Under the lift of a baggage vehicle the frame is open to the road. A cover must keep spray and stones out of that well, and one fitter must be able to take it down from below.

x across from the middle, y rearward from the front axle, z up from the ground:

- Front tube: underside z = 170, y 125 to 165.
- Rear beam: underside z = 170, y 860 to 900.
- Four pads with M8 threads, their faces at z = 170: x = ±300, at y = 185 and y = 840.
- Cover at least x = ±400.
- Suspension arms move outside x = ±430.
- Nothing lower than z = 140.
- Carries only its own weight, wind and thrown stones.
- 60 a year; wet, salted floors.

Salt and a lone fitter under the vehicle both speak for aluminium. In 1.5 mm 5052 the tray weighs (840 + 36) x 767 x 1.5 mm³ x 2.68 g/cm³ = 2.7 kg, which one hand can hold while the other starts a screw.

It is a flat sheet, 840 mm wide and 767 mm long, with its upper face at z = 170. It laps 36 mm under the front tube and as much under the rear beam, so spray has no straight way in at either end. Both side edges, each 767 mm long, are bent down by 18 mm. They stiffen the 655 mm between the screws, where thin sheet would drum, and end at z = 152, above the limit.

Four 9 mm holes match the M8 pads. Laser cutting and two bends make the whole piece, with no tool of its own.

The part in FreeCAD (millimetres):

```python
"""Undertray. Shuts the lift's well from below; its upper face lies on z = 0."""

import FreeCAD as App
import Part
from FreeCAD import Vector

SIDES = (1, -1)  # left, right
HALF = 20
RAIL_X = 400
PORTAL_Y = (880, 1700, 2520)
SUB_Y = 145
THIN = 1.5
TRAY_SCREW_X, TRAY_SCREW_Y = 300, (SUB_Y + 2 * HALF, PORTAL_Y[0] - 2 * HALF)
BATTERY_BEAM_Y = (PORTAL_Y[0], 1550)
CLEAR = {3: 3.4, 4: 4.5, 5: 5.5, 6: 6.6, 8: 9, 10: 11, 12: 12.5}  # clearance holes


def rounded_block(x, y0, y1, low, high, r):
    """A block from -x to x whose two upper edges along y are rounded."""
    block = Part.makeBox(2 * x, y1 - y0, high - low, Vector(-x, y0, low))
    edges = [e for e in block.Edges
             if abs(e.CenterOfMass.z - high) < 1e-6 and abs(abs(e.CenterOfMass.x) - x) < 1e-6]
    return block.makeFillet(r, edges)


TRAY_SCREWS = [(s * TRAY_SCREW_X, y) for s in SIDES for y in TRAY_SCREW_Y]

x = RAIL_X + HALF
y0, y1 = SUB_Y - 16, BATTERY_BEAM_Y[0] + 16
pan = rounded_block(x, y0, y1, -18, 0, 2 + THIN)
pan = pan.cut(rounded_block(x - THIN, y0, y1, -18, -THIN, 2))
holes = [Part.makeCylinder(CLEAR[8] / 2, THIN + 2, Vector(u, v, -THIN - 1)) for u, v in TRAY_SCREWS]
pan = pan.cut(holes)

result = pan
Part.show(result)
```
